This is the wheel of a six-wheeled toy robot, which steers by driving its two sides against each other. The wheels must therefore slide sideways on hard floors, and the corner ones do so all the time.
- Axle: steel, 3.0 mm, 17 mm above the floor. Its last 2.8 mm is a knurled 2.7 mm stub, and a cone 0.3 mm long leads down to it from the full shaft. The wheel is pushed on by hand, and must find its place without a gauge.
- Bearings end 17 mm inboard of the axle's end, and the carton leaves 25 mm outboard of it.
- The next wheel comes no nearer than 24 mm to this axle.
- Loads: 20 N along the axle either way, 5 N backward at the rim, 11 N from the floor, 75 mN m when held.
- 180,000 a year.

The axle's height makes the wheel 34 mm across. It has to slide, so it gets no tyre, only smooth hard ABS, moulded in a polished tool.

I shape it as a hollow half ball, open outboard, with a 1.8 mm wall. The curve carries the floor load to the hub without spokes, and both halves of the mould pull straight off. A band 1.2 mm wide at the rim, rounded at its edge, does the rolling.

The hub is 8 mm across. It stands 4.4 mm out of the ball and runs on as a boss inside the bowl, which makes room for a bore 7.6 mm deep with little length outside. The first part of the bore is 3.06 mm and keeps the wheel square on the 3 mm shaft. The last 2.6 mm is 2.68 mm and grips the knurled stub. The axle bottoms on a closed floor, 1.6 mm thick, and so sets the wheel's place. For that the foot of the shaft's cone has to reach 4.8 mm in, so I put the step between the two bores there. A short cone leads on from it, and the narrow bore begins at 4.99 mm, which leaves the shaft's cone 0.19 mm to spare. With the step at 4.5 mm, level with the top of the shaft's cone, the narrow bore would begin at 4.69 mm, and the axle would jam about 0.1 mm short of the floor.

The grip against 20 N needs a pull test. It needs a turning test as well, for 75 mN m on the stub's 1.35 mm radius is 56 N at the knurl.

CAD program (FreeCAD, mm):

```python
"""Cup."""

import math

import FreeCAD as App
import Part
from FreeCAD import Vector

DRAFT = 1
LEAD_IN = 0.3
CUP_D, CUP_WALL, CUP_RIM = 34, 1.8, 1.2
HUB_D, HUB_LENGTH, HUB_EDGE_R = 8, 4.4, 0.6
HUB_BORE_DEPTH, HUB_FLOOR = 7.6, 1.6
AXLE_D = 3
STUB_D, STUB_LENGTH, STUB_GRIP = 2.7, 2.8, 0.02  # the knurled end that the cup is pushed on; it passes the outer bearing


def bore(d, mouth, end, lead=LEAD_IN):
    """The room of a hole along z, with a lead-in at its mouth."""
    cone = Part.makeCone(d / 2 + lead, d / 2, lead, Vector(0, 0, mouth))
    return cone.fuse(Part.makeCylinder(d / 2, end - mouth - lead, Vector(0, 0, mouth + lead)))


def boss(d, start, end):
    """A drafted boss along z."""
    length = abs(end - start)
    end_r = d / 2 - length * math.tan(math.radians(DRAFT))
    return Part.makeCone(d / 2, end_r, length, Vector(0, 0, start), Vector(0, 0, end - start))


def circles_at(shape, z):
    """The circular edges of a shape at a height."""
    edges = [e for e in shape.Edges if not e.Degenerated and isinstance(e.Curve, Part.Circle)]
    return [e for e in edges if abs(e.BoundBox.ZMin - z) < 0.01 and abs(e.BoundBox.ZMax - z) < 0.01]


CUP_CENTRE = HUB_LENGTH + CUP_D / 2


def half_ball(r):
    """The lower half of a ball, carried straight up to the rim."""
    centre = Vector(0, 0, CUP_CENTRE)
    ball = Part.makeSphere(r, centre, Vector(0, 0, 1), -90, 0, 360)
    return ball.fuse(Part.makeCylinder(r, CUP_RIM, centre)).removeSplitter()


def make_cup():
    """A hollow half ball on a plain hub. z = 0 is the hub's end."""
    outer, inner, rim = CUP_D / 2, CUP_D / 2 - CUP_WALL, CUP_CENTRE + CUP_RIM
    root, stub = HUB_LENGTH + CUP_WALL, HUB_BORE_DEPTH - STUB_LENGTH
    cup = half_ball(outer).cut(half_ball(inner))
    cup = cup.makeFillet(0.7, circles_at(cup, rim))
    bosses = []
    for end in (0, HUB_BORE_DEPTH + HUB_FLOOR):  # the hub, and the boss inside the bowl
        body = boss(HUB_D, root, end)
        bosses.append(body.makeFillet(HUB_EDGE_R, circles_at(body, end)))
    hub = bosses[0].fuse(bosses[1]).removeSplitter()
    cup = cup.fuse(hub).removeSplitter()
    # The bores meet at the foot of the shaft's cone, so that the axle bottoms before the cone jams
    cup = cup.cut(bore(AXLE_D + 0.06, 0, stub, 0.4))
    cup = cup.cut(bore(STUB_D - STUB_GRIP, stub, HUB_BORE_DEPTH, 0.19))
    return cup.removeSplitter()


result = make_cup()
Part.show(result)
```
